This is the gas-tight body of a pod for thirteen 300 mm wafers. Millimetres from the wafers' axis (y rearward) and the pod's underside.
- Door: 365 x 307 x 20, R20 corners, centre z 165, seat y -146; gasket lip up to 3.8 inside its edge. Latch tips 16 x 3.2 at x ±129, 8 beyond top and bottom, entering 6.9, ending 9.6 ahead of the seat.
- Wafer racks: z 36 to 292, x to ±170; holes along y at (±166.4,-114.5), (±121,106), z 172.5 (3.2 across), 72.5, 252.5 (3.6).
- 4.2 screws: hoist flange (±48,±48), z 324, 76 N up; handles (±173.5,-68), z 306, 76 N on one; base (±26,94), (±108.5,-43.8), (±78.8,-86.5), (±134,17), z 14, and (±26,0), (±26,-96), z 11.
- Base beams reach z 22; coupling grooves' backs z 15.5 at (±115,-80), (0,120).
- Purge cartridges, 38 across, to z 15.7: (±88,-115), (±72,112).
- 1e5 to 1e9 ohms; 70 °C washing; 20,000 yearly.

The shell has to seal, drain charge and carry every other piece. One injection moulding in carbon-filled dissipative polycarbonate does all three, and 20,000 a year pays for a tool with slides.

Walls are 4 thick. The core leaves through the door opening, so sides, floor and roof close in toward the rear. The door's recess ends in a ledge that reaches 5.5 inside the door's edge, so the gasket lip at 3.8 lands fully on it. Four 19 x 7 pockets take the latch tips.

The hoist puts 76 / 4 = 19 N on each roof boss on average. Ribs 3 thick run through both rows of bosses and lead the load out to the side walls. Behind a ramp the floor lies above 24.5, clear of the base's beams at 22. Short ribs under it back the coupling grooves right over the pins.

No screw hole opens into the wafer room. The racks slide onto pegs; the front ones are heat-staked.

The part in CadQuery (millimetres):

```python
"""Shell."""

import cadquery as cq
from math import atan2, copysign, degrees, hypot, radians, tan

DRAFT, FINE_DRAFT = 1, 0.6  # degrees; the smaller on core pins and long polished faces
FINE = tan(radians(FINE_DRAFT))
RIB = 2.5
SIDES = (-1, 1)
PILOT = 3.8
BOSS_D = 11
SPIGOT_D, SPIGOT_H = 7, 1.2  # locates a piece in the mouth of a screw boss
DATUM = -1.5  # plane of the load port pins' feet
PINS = [(-115, -80), (115, -80), (0, 120)]
APEX = DATUM + 14.5
PITCH = 20
SLOTS = 13
LEVELS = [DATUM + 44 + PITCH * k for k in range(SLOTS)]
FACE_Y, DOOR_Z = -166, DATUM + 166.5
DOOR_W, DOOR_H, DOOR_T, DOOR_R = 365, 307, 20, 20
KEY_X = 129
LEDGE_Y = FACE_Y + DOOR_T
WALL, EDGE_R = 4, 10
PLAN, PLAN_R = [(179, LEDGE_Y - 2), (168, -72), (166, 78), (78, 170)], 40  # right half, front to rear
ROOF_Z, SILL_Z, FLOOR_Z, RAMP, RAMP_R = 307, 16.5, 24.5, (-106, -88), 16
FRAME_W, FRAME_H, FRAME_R, FRAME_Z, FRAME_GAP, FRAME_T = 390, 326, 29, 4, 1, 3.6
LEDGE_IN, LEDGE_STEP = 5.5, 4
ROOF_RIB_T, ROOF_RIB_Z, ROOF_RIB_L = 3, (296, 316), 329
PEDESTAL, PEDESTAL_Z, GUSSET_Y = 48, 324, 16
ROOF_SCREWS = [(i * PEDESTAL, j * PEDESTAL) for i in SIDES for j in SIDES]
DRAINS, DRAIN_W = [(s * PEDESTAL, 35) for s in SIDES], 12  # gaps in the pedestal's wall, at its low end
SUPPORT_T = 2.5
SEATS, PEG_Z = [(166.4, -114.5), (121, 106)], [LEVELS[k] + PITCH / 2 for k in (1, 6, 10)]  # front and rear lugs of the shell
PEG_D, PEG_HEAD = 3, (5.6, 1.5)
BASE_T = 3.5
GROOVE_IN = 11
GROOVE_T = 2.5
EAR = (-15, 26)
EAR_Z = 11
EAR_T = 3
SIDE_SCREW = (134, 17)
CLAMP_WINDOWS = [(0, 0), (0, -96)]
STEM_AT = (173.5, -68)
STEM_Z = (294, 306)
STEM_BOSS = 9.6
TIP_OUT = 8
ARM_W = 16
POCKET = (6.2, 13.2)
OUTLETS, INLETS = [(-88, -115), (88, -115)], [(-72, 112), (72, 112)]
PORTS = OUTLETS + INLETS
PORT_D = 38
PORT_BORE = 33
GRILLE_D = 21
FILTER_Z = 15.2
FILTER_T = 0.5
GROOVES = [cq.Location((0, 0, 0), (0, 0, 1), degrees(atan2(y, x))) * cq.Location(cq.Vector(hypot(x, y) - GROOVE_IN, 0, 0)) for x, y in PINS]
EARS = [(g * cq.Location(cq.Vector(EAR[0], s * EAR[1], 0))).toTuple()[0][:2] for g in GROOVES for s in SIDES]
SIDE_SCREWS = [(s * SIDE_SCREW[0], SIDE_SCREW[1]) for s in SIDES]
CLAMP_SCREWS = [(s * EAR[1], y) for s in SIDES for _, y in CLAMP_WINDOWS]


def level(z0, z1):
    """A workplane at height z0 that faces z1."""
    return cq.Workplane(cq.Plane((0, 0, z0), (1, 0, 0), (0, 0, copysign(1, z1 - z0))))


def spread(part, points):
    """Copies of a part, one at each point."""
    return cq.Workplane(obj=cq.Compound.makeCompound([part.val().moved(cq.Location(cq.Vector(*p))) for p in points]))


def post(d, z0, z1, draft=DRAFT):
    """A round boss or cored hole, d across at z0."""
    return level(z0, z1).circle(d / 2).extrude(abs(z1 - z0), taper=draft)


def pad(length, width, z0, z1, draft=DRAFT):
    """A rib, pad or pocket, length by width at z0."""
    return level(z0, z1).rect(length, width).extrude(abs(z1 - z0), taper=draft)


def screw_boss(body, points, root, end, bottom):
    """Adds bosses with a blind pilot hole; the mouth is relieved, and takes a spigot."""
    return (
        body.union(spread(post(BOSS_D, root, end), points))
        .cut(spread(post(PILOT, end, bottom, FINE_DRAFT), points))
        .cut(spread(post(SPIGOT_D + 0.1, end, end + copysign(SPIGOT_H + 0.3, root - end)), points))
    )


def stake(d, root, seat, head, staked):
    """A post through a piece that ends at seat: with its head, or as moulded."""
    (head_d, head_t), way = head, copysign(1, seat - root)
    shank = post(d, root, seat, draft=0)
    if staked:
        return shank.union(post(head_d, seat, seat + way * head_t))
    return shank.union(post(d, seat, seat + way * head_t * (head_d / d) ** 2, draft=FINE_DRAFT))


def rounded(width, height, r):
    """A rectangle with round corners."""
    return cq.Sketch().rect(width, height).vertices().fillet(r)


def door_layer(inset, z0, z1):
    """The door's outline, set in from its edge, from z0 in front of the ledge back to z1."""
    return (
        cq.Workplane("ZX", origin=(0, LEDGE_Y - z0, DOOR_Z))
        .placeSketch(rounded(DOOR_H - 2 * inset, DOOR_W - 2 * inset, DOOR_R - inset))
        .extrude(z0 - z1, taper=DRAFT)
    )


def plan(half, inset):
    """A symmetric outline seen from above, rounded behind its front corners."""
    outline = cq.Workplane().polyline([*half, *[(-x, y) for x, y in half[::-1]]]).close()
    if inset:
        outline = outline.offset2D(-inset, "intersection")
    return outline.extrude(FRAME_H).edges("|Z").edges("not <Y").fillet(PLAN_R - inset)


def hull(inset):
    """The shell's body behind the frame: its outside at 0, the wafer room at WALL."""
    front, rear = LEDGE_Y - 10, PLAN[-1][1] + 10
    ramp = [y - inset / 5 for y in RAMP]
    side = (
        cq.Workplane("YZ", origin=(-FRAME_W, 0, 0))
        .polyline([
            (front, SILL_Z + inset),
            (ramp[0], SILL_Z + inset + (ramp[0] - front) * FINE),
            (ramp[1], FLOOR_Z + inset),
            (rear, FLOOR_Z + inset + (rear - ramp[1]) * FINE),
            (rear, ROOF_Z - inset - (rear - front) * FINE),
            (front, ROOF_Z - inset),
        ])
        .close()
        .extrude(2 * FRAME_W)
        .edges("|X")
        .filter(lambda e: front + 1 < e.Center().y < 0)
        .fillet(RAMP_R)
    )
    body = side.intersect(plan([(PLAN[0][0], PLAN[0][1] - inset), *PLAN[1:]], inset))
    walls = body.faces().filter(lambda f: abs(f.normalAt().z) < 1e-6 and f.normalAt().y > -0.9)
    return walls.edges().filter(lambda e: abs(e.tangentAt(0.5).z) < 0.9).fillet(EDGE_R - inset)


def shell_room():
    """The wafer room and the door's recess."""
    return hull(WALL).union(door_layer(-FRAME_GAP, DOOR_T + 1, 0)).union(door_layer(LEDGE_IN, 0, -LEDGE_STEP))


def roof_rib(length, z0, z1, r):
    return pad(length, ROOF_RIB_T, z0, z1).edges("|Y").edges(">Z").fillet(r)


staked = True

# Seats and pegs for the supports; the front pegs are heat-staked
front, rear = [[(s * x, y, z) for s in SIDES for z in PEG_Z] for x, y in SEATS]
lug = pad(9, 4.3, -45, 0, draft=FINE_DRAFT).rotate((0, 0, 0), (1, 0, 0), 90)
rear_peg = post(PEG_D, 0, SUPPORT_T + 2, draft=FINE_DRAFT).rotate((0, 0, 0), (1, 0, 0), 90)
front_peg = stake(PEG_D, 0, SUPPORT_T, PEG_HEAD, staked).rotate((0, 0, 0), (1, 0, 0), 90)
lugs = (
    spread(lug, [(x + copysign(2.3, x), y, z) for x, y, z in front + rear])
    .intersect(hull(WALL / 2))
    .union(spread(rear_peg, rear))
    .union(spread(front_peg, front))
)

# The roof falls to the rear, and wash water leaves by the drains
pedestal = (
    pad(2 * PEDESTAL + WALL, 2 * PEDESTAL + WALL, ROOF_Z - WALL, PEDESTAL_Z - 0.5)
    .cut(pad(2 * PEDESTAL - RIB, 2 * PEDESTAL - RIB, PEDESTAL_Z, ROOF_Z - WALL))
    .cut(spread(pad(2 * WALL, DRAIN_W, PEDESTAL_Z, ROOF_Z - WALL), DRAINS))
)

port = (
    post(PORT_D + 5.5, FLOOR_Z + 3, BASE_T + 0.5)
    .cut(post(PORT_D, BASE_T, FILTER_Z + FILTER_T, 0.5))
    .cut(post(PORT_D + 2.5, BASE_T, BASE_T + 3, 30))
    .cut(post(PORT_BORE, FILTER_Z, FLOOR_Z + 3))
)

# Door frame: front lip, collar and the stepped ledge that the gasket seals on
lip, door, collar = (FRAME_W, FRAME_H, FRAME_R, FRAME_Z + FRAME_H / 2 - DOOR_Z), (DOOR_W, DOOR_H, DOOR_R, 0), -FRAME_GAP - FRAME_T
sections = [
    rounded(w - 2 * inset, h - 2 * inset, r - inset).moved(cq.Location(cq.Vector(0, up, z)))
    for z, (w, h, r, up), inset in (
        (DOOR_T, lip, 0),
        (DOOR_T - 3, lip, 0.1),
        (DOOR_T - FRAME_T, door, collar),
        (-FRAME_T, door, collar + 0.4),
        (-LEDGE_STEP - FRAME_T, door, LEDGE_IN - 2),
        (-LEDGE_STEP - WALL, door, DOOR_R - 2),
    )
]
frame = cq.Workplane("XZ", origin=(0, LEDGE_Y, DOOR_Z)).placeSketch(*sections).loft(ruled=True)
shell = hull(0).union(frame)

# Roof ribs, and the gusseted pedestal of the robotic flange
front_rib = roof_rib(DOOR_W + 4, ROOF_Z - 7, FRAME_Z + FRAME_H + 1, FRAME_R + 1)
shell = shell.union(front_rib.translate((0, LEDGE_Y + ROOF_RIB_T / 2, 0)))
shell = shell.union(spread(roof_rib(ROOF_RIB_L, *ROOF_RIB_Z, 15), [(0, -PEDESTAL), (0, PEDESTAL)]))
corner_rib = roof_rib(100, ROOF_RIB_Z[0], ROOF_RIB_Z[1] - 1, 12).translate((119, 0, 0))
for a in (45, 135):
    shell = shell.union(corner_rib.rotate((0, 0, 0), (0, 0, 1), a))
shell = shell.union(pedestal)
gusset = cq.Workplane("XZ").wedge(44, 18, ROOF_RIB_T, 0, 0.35, 1, ROOF_RIB_T - 0.35, centered=(False, False, True))
gussets = spread(gusset, [(PEDESTAL, s * GUSSET_Y, ROOF_Z - 3) for s in SIDES])
for a in (0, 180):
    shell = shell.union(gussets.rotate((0, 0, 0), (0, 0, 1), a))
shell = screw_boss(shell, ROOF_SCREWS, ROOF_Z - WALL, PEDESTAL_Z, ROOF_Z)

# Brackets for the handles' stems
stems = [(s * STEM_AT[0], STEM_AT[1]) for s in SIDES]
shell = (
    shell.union(spread(pad(14, WALL, *STEM_Z), [(s * (STEM_AT[0] - 6), STEM_AT[1]) for s in SIDES]))
    .union(spread(post(STEM_BOSS, *STEM_Z), stems))
    .cut(spread(post(PILOT, *STEM_Z[::-1], FINE_DRAFT), stems))
)

# Floor bosses; their screw holes are blind
shell = screw_boss(shell, EARS + SIDE_SCREWS, FLOOR_Z + 3, EAR_Z + EAR_T, FLOOR_Z + 0.5)
shell = screw_boss(shell, CLAMP_SCREWS, FLOOR_Z + 3, EAR_Z, FLOOR_Z - 2)
for x, y in PINS:  # ribs that bear on the grooves right over the port's pins
    rib = pad(16, 3, FLOOR_Z + 3, APEX + GROOVE_T)
    shell = shell.union(rib.rotate((0, 0, 0), (0, 0, 1), degrees(atan2(y, x))).translate((x, y, 0)))
shell = shell.union(spread(port, PORTS))
grille = cq.Sketch().circle(GRILLE_D / 2).rect(PORT_D, 1.6, mode="s").rect(1.6, PORT_D, mode="s")
openings = cq.Workplane(origin=(0, 0, FILTER_Z)).placeSketch(grille).extrude(FLOOR_Z + 8 - FILTER_Z, taper=DRAFT)
shell = shell.cut(spread(openings, PORTS))
shell = shell.cut(shell_room()).union(lugs)

# Latch pockets
latches = [(s * KEY_X, LEDGE_Y - sum(POCKET) / 2) for s in SIDES]
for s in SIDES:
    pocket = pad(ARM_W + 3, POCKET[1] - POCKET[0], DOOR_Z + s * (DOOR_H / 2 + TIP_OUT), DOOR_Z + s * DOOR_H / 2)
    shell = shell.cut(spread(pocket, latches))

result = shell
```
